Nitrogen has to seep evenly out of a plenum beside a gas injector, so that silica powder does not settle on it. This part is the plenum's porous face. Datum: the injector's centreline, and the underside of the plate above it; x across, z up, mm.

The plenum's sheet back holds it behind two lips. The lower lip's upper face is at z −9.1 and reaches out to x 11, from a wall at x 7.9. The upper lip's inner face is at x 47.6, from z 15.5 to a top at 19.6. A feed tube, 4.76 across, runs lengthwise at x 43.75, z 9, and must stay clear. End plates stand 252 apart.

Each face passes 5 L/min. Process gas sweeps across it from the injector outward. It may run 350 K hotter than its frame, is etched in dilute acid, and must be easy to replace by hand. Quantity: 200 a year.

A face that is replaced by hand should be cheap and springy, so this is 0.3 mm 304 foil, perforated and rolled. It is pinched to pass the lips and springs out behind them.

The foil runs nearly flat from the lower lip, then turns up in a bend of 20 mm inside radius to the upper one. This large curve gives the stream no corner to stall in, and still passes about 0.9 mm outside the feed tube.

The openings are slots of 0.3 × 14 mm, laid across the gas stream in 34 rows 1.5 mm apart. Alternate rows are shifted by 8 mm, half the slot pitch, so the 2 mm bridges in one row lie behind slots in the next and no lane goes unpurged. About 17% of the slotted field is open.

The length is 250.5 mm. Growth of 250.5 × 17e-6 × 350 = 1.5 mm just uses up the end play.

The model, in CadQuery:

```python
"""Injector screen; z = 0 lies 25 mm below the underside of the plate, and y = 0 at mid-length."""

import math

import cadquery as cq

RISER_Y = 134
RISER_INSET = 8
SHIELD_L = 2 * (RISER_Y - RISER_INSET)
GROWTH = 1.5  # end play between the end plates, for 350 K over the frame
FLOAT_L = SHIELD_L - GROWTH
BACK_T = 0.8
SCREEN_T = 0.3
ON_BACK = (BACK_T + SCREEN_T) / 2
INJECTOR_X, INJECTOR_Z = 48, 15.5
INJECTOR_SCREEN = [(8.7, INJECTOR_Z + ON_BACK), (INJECTOR_X - ON_BACK, 18.2), (INJECTOR_X - ON_BACK, 43.8)]
INJECTOR_SCREEN_R = 20
PORE_W, PORE_L, PORE_PITCH, PORE_STEP, PORE_COUNT, SCREEN_MARGIN = 0.3, 14, 1.5, 16, 15, 3


def pore_rows(width):
    """Each row's place across the flat foil, and its stagger along it."""
    count = int((width - 2 * SCREEN_MARGIN) / PORE_PITCH) + 1
    return [(width / 2 + (k - (count - 1) / 2) * PORE_PITCH, (-1) ** k * PORE_STEP / 4) for k in range(count)]


# The middle line: a sloping flat, a bend and an upright flat
start, corner, end = INJECTOR_SCREEN
radius = INJECTOR_SCREEN_R + SCREEN_T / 2
slope = math.atan2(corner[1] - start[1], corner[0] - start[0])
turn = math.pi / 2 - slope
setback = radius * math.tan(turn / 2)
bend_start = math.dist(start, corner) - setback
bend_end = bend_start + radius * turn
width = bend_end + math.dist(corner, end) - setback


def on_foil(at, off=0):
    """The x, z and direction at a length along the middle line, off to its inner side."""
    if at <= bend_start:
        angle = slope
        x, z = start[0] + at * math.cos(angle), start[1] + at * math.sin(angle)
    elif at < bend_end:
        angle = slope + (at - bend_start) / radius
        x = corner[0] - radius + radius * math.sin(angle)
        z = corner[1] + setback - radius * math.cos(angle)
    else:
        angle = math.pi / 2
        x, z = corner[0], corner[1] + setback + at - bend_end
    return x - off * math.sin(angle), z + off * math.cos(angle), angle


def side(at, off):
    return on_foil(at, off)[:2]


half = SCREEN_T / 2
bend_middle = (bend_start + bend_end) / 2
sheet = (
    cq.Workplane("XZ")
    .moveTo(*side(0, -half))
    .lineTo(*side(bend_start, -half))
    .threePointArc(side(bend_middle, -half), side(bend_end, -half))
    .lineTo(*side(width, -half))
    .lineTo(*side(width, half))
    .lineTo(*side(bend_end, half))
    .threePointArc(side(bend_middle, half), side(bend_start, half))
    .lineTo(*side(0, half))
    .close()
    .extrude(FLOAT_L / 2, both=True)
)

pores = []
for at, stagger in pore_rows(width):
    x, z, angle = on_foil(at)
    plane = cq.Plane(origin=(x, stagger, z), xDir=(0, 1, 0), normal=(math.cos(angle), 0, math.sin(angle)))
    row = (
        cq.Workplane(plane)
        .rarray(PORE_STEP, 1, PORE_COUNT, 1)
        .box(PORE_L, 2 * SCREEN_T, PORE_W, combine=False)
    )
    pores.extend(row.vals())

result = sheet.cut(cq.Workplane(obj=cq.Compound.makeCompound(pores)))
```
